Two of these blocks end the quarter turn of a valve drive, so 20,000 are needed a year; each is struck by the arm of a ring on the output shaft, at up to 40 Nm. They stand on a 2.5 mm steel plate over curved slots, 27° and 60° long and 5 mm wide at a mean radius of 34 mm from the shaft's axis, whose outer edges have teeth 1.3 mm deep every 3°. An M4 screw from above, into a nut below the slot, clamps each block with about 3 kN, and in the long slot the block must be able to move 36° in steps of 3°; the ring's hub fills a radius of 27 mm, and its arm passes 3 to 5.5 mm above the plate and reaches 40 mm at one stop and 33 mm at the other.

Friction alone would not hold the stop. The arm pushes with 40 / 0.034 = 1,180 N, or 1,310 N where it bears at 30.5 mm, while 3 kN of clamping at a friction of 0.15 holds only 450 N. Two toothed keys under the block therefore lie in the slot and take the push. Their four teeth overlap the slot's by 1.15 mm over 2 mm of depth: 1,310 / (4 × 1.15 × 2) = 142 MPa.

The keys span 24°, which leaves the 36° of movement in the 60° slot. They are 2 mm deep in a 2.5 mm plate, so they never touch the nut and the screw always clamps the plate.

The block covers radii of 28 to 40 mm and is 5.5 mm high, level with the arm. It is 26° long, so the screw acts 7.7 mm from the edge over which it could tip: 23 Nm against 1,310 × 5.25 = 6.9 Nm, taken from the arm's middle to the keys'. Pressed and sintered steel forms the small teeth without cutting. It is zinc-plated.

CAD program (CadQuery, mm):

```python
"""End stop. The shaft's axis is z, and z = 0 lies 52 mm below the top of the plate."""

import math
import cadquery as cq

PLATE_Z = 49.5
PLATE_T = 2.5
PLATE_TOP = PLATE_Z + PLATE_T
STOP_R = 34
STOP_RADII = (28, 40)
STOP_ARC = 26
STOP_TOP = 57.5
STOP_SEAT = STOP_TOP - 1.2
SLOT_W = 5
SLOT_PITCH = 3
SLOT_TOOTH = 1.3


def polar(r, angle, origin=(0, 0)):
    return origin[0] + r * math.cos(math.radians(angle)), origin[1] + r * math.sin(math.radians(angle))


def arc_band(r0, r1, a0, a1, z0, z1):
    middle = (a0 + a1) / 2
    return (
        cq.Workplane("XY", origin=(0, 0, z0))
        .moveTo(*polar(r0, a0))
        .lineTo(*polar(r1, a0))
        .threePointArc(polar(r1, middle), polar(r1, a1))
        .lineTo(*polar(r0, a1))
        .threePointArc(polar(r0, middle), polar(r0, a0))
        .close()
        .extrude(z1 - z0)
    )


def toothed_key(a0, a1, z0, z1, play=0):
    """The key of an end stop; its teeth are on the outer edge."""
    inner, outer, count = STOP_R - SLOT_W / 2 + play, STOP_R + SLOT_W / 2 - play, round((a1 - a0) / SLOT_PITCH)
    edge = [polar(outer + SLOT_TOOTH * (k % 2), a0 + k * SLOT_PITCH / 2) for k in range(2 * count + 1)]
    return (
        cq.Workplane("XY", origin=(0, 0, z0))
        .polyline([polar(inner, a0), *edge, polar(inner, a1)])
        .threePointArc(polar(inner, (a0 + a1) / 2), polar(inner, a0))
        .close()
        .extrude(z1 - z0)
    )


stop = (
    arc_band(*STOP_RADII, -STOP_ARC / 2, STOP_ARC / 2, PLATE_TOP, STOP_TOP)
    .edges("|Z")
    .fillet(0.8)
    .faces(">Z")
    .workplane(origin=(STOP_R, 0, STOP_TOP))
    .hole(2 * 2.15)
)

for a in (2 * SLOT_PITCH, -4 * SLOT_PITCH):
    key = toothed_key(a, a + 2 * SLOT_PITCH, PLATE_TOP - 2, PLATE_TOP, 0.15)
    ends = arc_band(*STOP_RADII, a + 0.3, a + 2 * SLOT_PITCH - 0.3, PLATE_TOP - 2, PLATE_TOP)
    stop = stop.union(key.intersect(ends))

# Seat for the screw head, its sides lean in by 12 degrees on the way down
seat_depth = STOP_TOP - STOP_SEAT
seat = cq.Solid.makeCone(
    9 / 2 - seat_depth * math.tan(math.radians(12)),
    9 / 2,
    seat_depth,
    cq.Vector(STOP_R, 0, STOP_SEAT),
    cq.Vector(0, 0, 1),
)

result = stop.cut(cq.Workplane(obj=seat))
```
